Design the sliding ring that locks and frees a massage head. A user pulls it back 4 mm with two fingers, often with oily hands; let go, it returns by itself.

On the coupling's axis, the mouth is at z = 90 and pulling back is toward lower z.
- Fixed neck: 40.92 across from z = 90 down to 69, then a 51 shoulder down to z = 63.
- Six 5 mm balls in the neck at z = 82. Locked, they must be held flush with the neck; freed, they need 1.1 mm of room outward.
- Three springs stand on the shoulder on a 46.5 circle, at 0°, 120° and 240°: 3.2 across, 16 long when free.
- A slot in the neck at 90° takes an M4 screw point at z = 78.
- The head has three 3.2 mm holes, 6.5 deep, on a 48.5 circle at 30°, 150° and 280°. It must not turn under about 1 N m, and rests on the neck alone.

200 a year.

The inside does the work, so the collar is turned in one piece from 6061-T6, then tumbled and polished for the fingers.

A 41 bore covers the balls up to z = 83.3 and locks them. Above it a 30° ramp opens to 43.5. Pulled back 4 mm, that wider part comes over the balls and they can leave the head's groove; on return the ramp pushes them in again.

Outside it is 54 across and 21.7 long. A groove 0.4 deep runs round it 5 mm under the mouth. The top stays 0.3 below the neck's end, so the head never rests on it.

The springs stand in blind 3.5 holes, compressed to 13. At about 1 N/mm each, the pull rises from 9 to 21 N. An M4 screw in the slot keeps the collar on and stops it turning. Three reamed holes, 8 deep, take 3 mm pins that enter the head and hold its torque. Their uneven angles allow one position only.

A plain outside is too smooth for oily hands. At a friction of about 0.1, the full pull of 21 N takes a pinch of 105 N, and two fingers give some 50 to 70. So a rim runs round the lower end, 60 across and 3 high. It stands 3 mm proud, and two fingers push against it with some 10 N each. Pulled back, it reaches down to z = 64, still beside the 51 shoulder.

The model, in CadQuery:

```python
"""Coupling collar."""

import math
import cadquery as cq

EDGE = 0.3
POINT = 0.3  # a drill's point, as a share of its diameter
FINE_SEAM = (0.8, 0.4)
COUPLING_D = (60, 51)
COUPLING_NECK = 41
COUPLING_STEP = 69
MOUTH = 90
COLLAR_D = 54
COLLAR_RIM = (60, 3)  # across, high: oily fingers push against it
LUG_CIRCLE = 48.5
LUG_ANGLES, LUG_DEPTH = (30, 150, 280), 7.5  # one lug stands off its third, so that a head goes on one way round only
LATCH_DEPTH = 8
COLLAR_TRAVEL = 4
COLLAR_RELIEF = 43.5
KEY_Z = 78
COLLAR_SEAM = 5  # under the mouth
COLLAR_SPRING = dict(fitted=13, circle=46.5, hole=3.5)


def spun(points):
    """A turned piece from its half section. A point is a diameter and a height."""
    return cq.Workplane("XZ").polyline([(d / 2, z) for d, z in points]).close().revolve(360, (0, 0, 0), (0, 1, 0))


def drill(d, depth):
    """A blind hole that runs down from the origin."""
    return spun([(0, 0), (d, 0), (d, -depth), (0, -depth - POINT * d)])


def key_hole(d, m):
    """A set screw in the collar runs in a slot of the neck: it keeps the collar on, and keeps it from turning."""
    return cq.Workplane("XZ", origin=(0, d / 2, KEY_Z)).circle(m / 2).extrude((d - COUPLING_NECK) / 2 + 0.3)


COLLAR_TOP, COLLAR_LOW, COLLAR_ROOF = MOUTH - 0.3, COUPLING_STEP - 1, COUPLING_STEP + COLLAR_TRAVEL + 0.2  # a head bears on the neck, not on the collar


def coupling_collar_shape():
    """Its bore holds the balls in; pulled back, it lets them out along a ramp of 30 degrees."""
    land = MOUTH - LATCH_DEPTH + 1.3
    ramp = land + (COLLAR_RELIEF - COUPLING_NECK) / 2 / math.tan(math.radians(30))
    rim, ledge = COLLAR_RIM[0], COLLAR_LOW + COLLAR_RIM[1]
    pocket = COUPLING_D[1] + 0.2
    outside = [
        (COLLAR_D - 1, COLLAR_TOP),
        (COLLAR_D, COLLAR_TOP - 0.5),
        (COLLAR_D, ledge),
        (rim - 1, ledge),
        (rim, ledge - 0.5),
        (rim, COLLAR_LOW + 0.5),
        (rim - 1, COLLAR_LOW),
    ]
    inside = [
        (COLLAR_RELIEF + 2 * EDGE, COLLAR_TOP),
        (COLLAR_RELIEF, COLLAR_TOP - EDGE),
        (COLLAR_RELIEF, ramp),
        (COUPLING_NECK, land),
        (COUPLING_NECK, COLLAR_ROOF + EDGE),
        (COUPLING_NECK + 2 * EDGE, COLLAR_ROOF),
        (pocket, COLLAR_ROOF),
        (pocket, COLLAR_LOW + EDGE),
        (pocket + 2 * EDGE, COLLAR_LOW),
    ]
    return spun(outside + inside[::-1])


collar = coupling_collar_shape()

seam = (
    cq.Workplane("XY", origin=(0, 0, MOUTH - COLLAR_SEAM - FINE_SEAM[0] / 2))
    .circle(COLLAR_D / 2 + 1)
    .circle(COLLAR_D / 2 - FINE_SEAM[1])
    .extrude(FINE_SEAM[0])
)
collar = collar.cut(seam)

lug_hole = drill(3, LUG_DEPTH + 0.5).translate((LUG_CIRCLE / 2, 0, COLLAR_TOP))
for angle in LUG_ANGLES:
    collar = collar.cut(lug_hole.rotate((0, 0, 0), (0, 0, 1), angle))

spring_hole = (
    drill(COLLAR_SPRING["hole"], COUPLING_STEP + COLLAR_SPRING["fitted"] - COLLAR_ROOF - 0.1)
    .rotate((0, 0, 0), (1, 0, 0), 180)
    .translate((COLLAR_SPRING["circle"] / 2, 0, COLLAR_ROOF))
)
for angle in (0, 120, 240):
    collar = collar.cut(spring_hole.rotate((0, 0, 0), (0, 0, 1), angle))

collar = collar.cut(key_hole(COLLAR_D, 4))

result = collar
```
